- Locked door before the high-voltage cable room of an indoor panel. Staff look through it at a switch.
- Datum: x from the panel's left side, z from the floor, frame front at y = 0; the door's face stands 22 mm in front.
- Frame faces: x 150 to 205 and 870 to 900, z 0 to 60 and 655 to 715. Neighbouring covers end at x = 174 and begin at z = 694.
- Hinge axis x = 893.5, at z = 125 and 588; opens 110°.
- Foam seal 15 wide, 25 thick, squeezed by a fifth.
- Window centred on (537, 530): glass 192 x 108 outside; its frame takes four 4.2 mm screws at ±90, ±62.
- Lamp cut-out 70 x 96 at (787, 530); 22 mm lock at (230, 338).
- Welded inside: interlock hook at (250, 620), 500 mm upright stiffener at x = 300.
- Pull on the locked handle: 750 N. IP3X.
- 400 a year, no press tools.

A person must see the switch but never reach it, so the window opening is smaller than its glass. At 182 x 98 mm it leaves 5 mm of steel behind the pane on every side, and the glass can't be pushed through.

The door is a folded tray of 2 mm DC01, 702 x 641 mm, large enough for its seal to meet the frame all round. Openings and holes are laser-cut, as 400 a year must do without press tools. 

The flanges are 20.5 mm deep and end 1.5 mm before the frame, which keeps out a 2.5 mm wire. They also stiffen the edges, and the right one gives the hinges a face to be welded to. The four corner reliefs that the folding needs are welded shut and ground flush before the door is painted. Left open, each would be a 3 mm hole with only soft foam behind it, and the door would miss IP3X by 0.5 mm.

A 750 N pull at the handle loads the hook with 750 x 663 / 643 = 770 N. The hook sits 282 mm above the handle, so how far the free edge springs is to be tested.

CAD program (CadQuery, mm):

```python
"""Cable door. Origin: the middle of its face, at x = 537 and z = 355.5 in the panel; here y points up and z out of the front."""

import cadquery as cq

SHEET, CORNER_GAP = 2, 0.2
PROUD = 22
DOOR_GAP = 1.5
CABLE_DOOR = (186, 888, 35, 676)
LOCKS = {"relay door": (87, 1842), "breaker door": (230, 1237), "cable door": (230, 338), "hatch": (658, 936)}
DEVICE_HOLE = 22.5  # 22 mm hole, IEC 60947-5-1
WINDOW_VIEW = (184, 100)
WINDOW_SCREWS = [(x, y) for x in (-90, 90) for y in (-62, 62)]
WINDOWS = {"breaker door": (537, 1396), "cable door": (537, 530)}
LAMP_BOX_CUT = (70, 96)
LAMP_BOXES = {"breaker door": (787, 1398), "cable door": (787, 530)}


def less(point, origin):
    return point[0] - origin[0], point[1] - origin[1]


def centre_of(field):
    return (field[0] + field[1]) / 2, (field[2] + field[3]) / 2


def size_of(field):
    return field[1] - field[0], field[3] - field[2]


def channel(wide, long, deep, thick):
    """A folded channel along y: its back lies under z = 0, its legs point toward -z."""
    outer = (
        cq.Workplane("XY")
        .rect(wide, long)
        .extrude(-deep)
        .edges("|Y and >Z")
        .fillet(2 * thick)
    )
    inner = (
        cq.Workplane("XY", origin=(0, 0, -thick))
        .rect(wide - 2 * thick, long)
        .extrude(thick - deep)
        .edges("|Y and >Z")
        .fillet(thick)
    )
    return outer.cut(inner)


def tray(wide, high, deep, thick=SHEET):
    """A sheet with its face on z = 0 and four flanges toward -z that close the corners."""
    bend = 2 * thick
    relief = bend + thick / 2
    sides = channel(wide, high - 2 * relief, deep, thick)
    ends = channel(high, wide - 2 * relief, deep, thick).rotate((0, 0, 0), (0, 0, 1), 90)

    # The flanges run on into the corners below the bends
    low = cq.Workplane("XY", origin=(0, 0, -deep))
    side_flanges = (
        low.pushPoints([(-(wide - thick) / 2, 0), ((wide - thick) / 2, 0)])
        .rect(thick, high - 2 * (thick + CORNER_GAP))
        .extrude(deep - relief)
    )
    end_flanges = (
        cq.Workplane("XY", origin=(0, 0, -deep))
        .pushPoints([(0, -(high - thick) / 2), (0, (high - thick) / 2)])
        .rect(wide - thick, thick)
        .extrude(deep - relief)
    )
    # Weld closes the corner reliefs, which would let in a 2.5 mm wire; it is ground to the round of the bends
    skin = (
        cq.Workplane("XY")
        .rect(wide, high)
        .extrude(-relief)
        .edges(">Z")
        .fillet(bend)
    )
    hollow = (
        cq.Workplane("XY", origin=(0, 0, -thick))
        .rect(wide - 2 * thick, high - 2 * thick)
        .extrude(thick - relief)
        .edges(">Z")
        .fillet(thick)
    )
    corners = (
        cq.Workplane("XY")
        .rect(wide - relief, high - relief, forConstruction=True)
        .vertices()
        .rect(relief, relief)
        .extrude(-relief)
    )
    welds = skin.cut(hollow).intersect(corners)
    return sides.union(ends).union(side_flanges).union(end_flanges).union(welds)


door = "cable door"
field = CABLE_DOOR

window = less(WINDOWS[door], centre_of(field))
lock = less(LOCKS[door], centre_of(field))
lamp_box = less(LAMP_BOXES[door], centre_of(field))

window_cut = (
    cq.Workplane("XY")
    .center(*window)
    .rect(WINDOW_VIEW[0] - 2, WINDOW_VIEW[1] - 2)
    .extrude(-SHEET)
    .edges("|Z")
    .fillet(12)
)
lamp_box_cut = cq.Workplane("XY").center(*lamp_box).rect(*LAMP_BOX_CUT).extrude(-SHEET)

result = (
    tray(*size_of(field), PROUD - DOOR_GAP)
    .cut(window_cut)
    .cut(lamp_box_cut)
    .copyWorkplane(cq.Workplane("XY"))
    .pushPoints([lock])
    .hole(DEVICE_HOLE)
    .copyWorkplane(cq.Workplane("XY"))
    .pushPoints([(window[0] + x, window[1] + y) for x, y in WINDOW_SCREWS])
    .hole(4.5)
)
```
